This part carries the electronics in a robot's torso, about 1 kg, with jerks of 3 g. It spans two walls 234 mm apart.

Datum: mid-width, at the lower wall holes. Each wall has 4.5 mm holes at heights 0 and 115, 16 mm in front of the rear cover's inside. Free height: -28 to 188.

Units, all seen from the front (x, height; size), each on two M4 screws, 7 mm in from its upper right and lower left corners:
- In front: computer (-55, 127; 104 x 90), CAN adapter (55, 147; 80 x 44), converter (66, 91; 66 x 44), contactor (82, 17; 44 x 56), fuse (38, 17; 24 x 62), power board (-44, 27; four holes 106 x 74).
- Behind, 23 mm deep at most: relay (-26, 31; 56 x 60), resistor (-81, 31; 30 x 60).

A 60 mm fan, 15 mm deep, on the rear cover at (-55, 127) blows at the computer. Leads cross at (8, 81) and (24, 63). 30 a year.

Units on both faces and fixings at both ends suggest a channel: one flat web with a flange along each wall. It is laser-cut from 1.5 mm 5052, which takes the 2 mm inside bends without cracking, and needs two bends and no tool of its own.

The web is 204 mm high and lies 29 mm in front of the rear cover, which leaves 6 mm behind the relay. The flanges point to the rear and stiffen the web. The load is small: 1 kg at 3 g is about 30 N over four screws.

A thread in 1.5 mm sheet would have only two turns, so the flanges have 5.4 mm holes for M4 clinch nuts. The power board stands on four pressed-in standoffs in 4.2 mm holes, clear of the metal. Units are screwed from the web's other side through 4.5 mm holes.

A 56 mm window lets the fan's air through to the computer. Two 14 mm holes take grommets for the leads.

The channel is 233.4 mm wide over the flanges, 0.6 mm less than the gap between the walls. A bent part can come out 0.5 mm over, and one made to the full 234 mm would then not go in; this one still has 0.1 mm to spare. The wall screws draw the flanges out to the walls.

The model, in build123d:

```python
"""Electronics tray. A channel between the side walls that carries the electronics.

The constants count heights from the ground. The model's origin is mid-width, 155 mm below the tray's lower edge, with y to the rear and z up;
the lower wall holes, the brief's datum, lie at y 71, z 180.
"""

import math
from build123d import *

HIP_Z = 850
CLEARANCE = {2.5: 2.9, 3: 3.4, 4: 4.5, 5: 5.5, 6: 6.6}
PELVIS_TOP = 75
TORSO_HALF = 125
WALL = 8
FLOOR_Z = HIP_Z + PELVIS_TOP
SHEET, BEND = 1.52, 2  # the sheet's thickness, the bends' inside radius
TRAY_Y, TRAY_Z, TRAY_FLANGE = 58, (1080, 1284), 26
TRAY_PASS, TRAY_PASSES, TRAY_WINDOW = 14, ((8, 1186), (24, 1168)), 56  # holes for the leads of fan and switch, for those of the safety relay, and for the fan's air
TRAY_PLAY = 0.3  # between each flange and its wall, as a bent part can come out 0.5 over; the wall screws close it
CLINCH_HOLE = 5.4
STANDOFF_HOLE = 4.2
TRAY_SCREWS = [(71, 1105), (71, 1220)]
FAN_AT = (-55, 1232)
UNITS = {  # on the tray: x, z, width, height, depth (less than 0: on its back)
    "Computer": (-55, 1232, 104, 90, 44),
    "CAN adapter": (55, 1252, 80, 44, 18),
    "Converter": (66, 1196, 66, 44, 22),
    "Contactor": (82, 1122, 44, 56, 48),
    "Main fuse": (38, 1122, 24, 62, 24),
    "Safety relay": (-26, 1136, 56, 60, -23),
    "Brake resistor": (-81, 1136, 30, 60, -16),
}
POWER_AT = (-44, 1132)
POWER_HOLES = (106, 74)


def path_edges(points, closed=True):
    """Lines through (x, y) or (x, y, radius), with tangent arcs at the corners that have a radius."""
    spots, edges, ends = [Vector(p[0], p[1]) for p in points], [], []
    for k, here in enumerate(spots):
        radius = points[k][2] if len(points[k]) > 2 else 0
        back, on = (spots[k - 1] - here).normalized(), (spots[(k + 1) % len(spots)] - here).normalized()
        half = math.radians(back.get_angle(on)) / 2
        if radius and half < 1.565:
            cut = radius / math.tan(half)
            ends.append((here + back * cut, here + (back + on).normalized() * (radius / math.sin(half) - radius), here + on * cut))
        else:
            ends.append((here,))
    for k, end in enumerate(ends):
        if len(end) == 3:
            edges.append(Edge.make_three_point_arc(*end))
        start = ends[(k + 1) % len(ends)][0]
        if (closed or k < len(ends) - 1) and (start - end[-1]).length > 1e-6:
            edges.append(Edge.make_line(end[-1], start))
    return edges


def outline(points):
    """The face inside a closed path, looking along +z."""
    area = sum(a[0] * b[1] - b[0] * a[1] for a, b in zip(points, [*points[1:], points[0]]))
    return Face(Wire(path_edges(list(points) if area > 0 else list(points)[::-1])))


def inset(points, by, radius=None):
    """The corners of a path moved to its left by so much."""
    moved = []
    for k, p in enumerate(points):
        before, here, after = (Vector(q[0], q[1]) for q in (points[k - 1], p, points[(k + 1) % len(points)]))
        a, b = (here - before).normalized(), (after - here).normalized()
        shift = Vector(-a.Y - b.Y, a.X + b.X) * (by / (1 + a.dot(b)))
        own = p[2] - math.copysign(1, a.cross(b).Z) * by if len(p) > 2 and p[2] else 0
        moved.append((here.X + shift.X, here.Y + shift.Y, own if radius is None else radius))
    return moved


def slab(points, z0, z1, plane=Plane.XY, mode=Mode.ADD):
    """Extrudes an outline from z0 to z1 of a plane."""
    return extrude(plane.offset(z0) * outline(points), amount=z1 - z0, dir=plane.z_dir, mode=mode)


def holes(profile, spots, plane=Plane.XY, z=0, up=True):
    """Cuts a hole of (radius, depth) corners at each spot of a plane, entering from above or from below."""
    wall = [(0, -profile[0][1]), *((r, -depth) for r, depth in profile), (0, -profile[-1][1])]
    cutter = Solid.revolve(Plane.XZ * outline(wall), 360, Axis.Z)
    add([plane.location * Pos(x, y, z) * Rot(0 if up else 180, 0, 0) * cutter for x, y in spots], mode=Mode.SUBTRACT)


def plain(diameter, depth):
    return [(diameter / 2, 0), (diameter / 2, depth)]


DECK = Plane.XY.offset(-FLOOR_Z)
SIDE = Plane((0, 0, -FLOOR_Z), x_dir=(0, 1, 0), z_dir=(1, 0, 0))
FRONT = Plane((0, 0, -FLOOR_Z), x_dir=(1, 0, 0), z_dir=(0, -1, 0))
INNER = TORSO_HALF - WALL


def band(line, outer, inner):
    """The section of a skin along an open path that runs clockwise, between two depths under it."""
    (a, b), (c, d) = (Vector(*p[:2]) for p in line[:2]), (Vector(*p[:2]) for p in line[-2:])
    longer = [tuple(2 * a - b)[:2], *line, tuple(2 * d - c)[:2]]
    return inset(longer, -outer)[1:-1] + inset(longer, -inner)[-2:0:-1]


def round_about(centre, points):
    return [(centre[0] + p[0], centre[1] + p[1], *p[2:]) for p in points]


def unit_screws(name):
    x, z, width, height, _ = UNITS[name]
    return [(x + way * (width / 2 - 7), z + way * (height / 2 - 7)) for way in (-1, 1)]


def power_screws():
    return round_about(POWER_AT, [(x * POWER_HOLES[0] / 2, z * POWER_HOLES[1] / 2) for x in (-1, 1) for z in (-1, 1)])


def tray_holes():
    return (CLEARANCE[4], [p for name in UNITS for p in unit_screws(name)]), (STANDOFF_HOLE, power_screws()), (TRAY_WINDOW, [FAN_AT]), (TRAY_PASS, TRAY_PASSES)


web, outer, half = TRAY_Y - SHEET, BEND + SHEET, INNER - TRAY_PLAY
with BuildPart() as tray:
    slab(band([(half, TRAY_Y + TRAY_FLANGE, 0), (half, web, outer), (-half, web, outer), (-half, TRAY_Y + TRAY_FLANGE, 0)], 0, SHEET), *TRAY_Z, DECK)
    for diameter, spots in tray_holes():
        holes(plain(diameter, SHEET), spots, FRONT, -web)
    holes(plain(CLINCH_HOLE, 2 * INNER), TRAY_SCREWS, SIDE, INNER)

result = tray.part
```
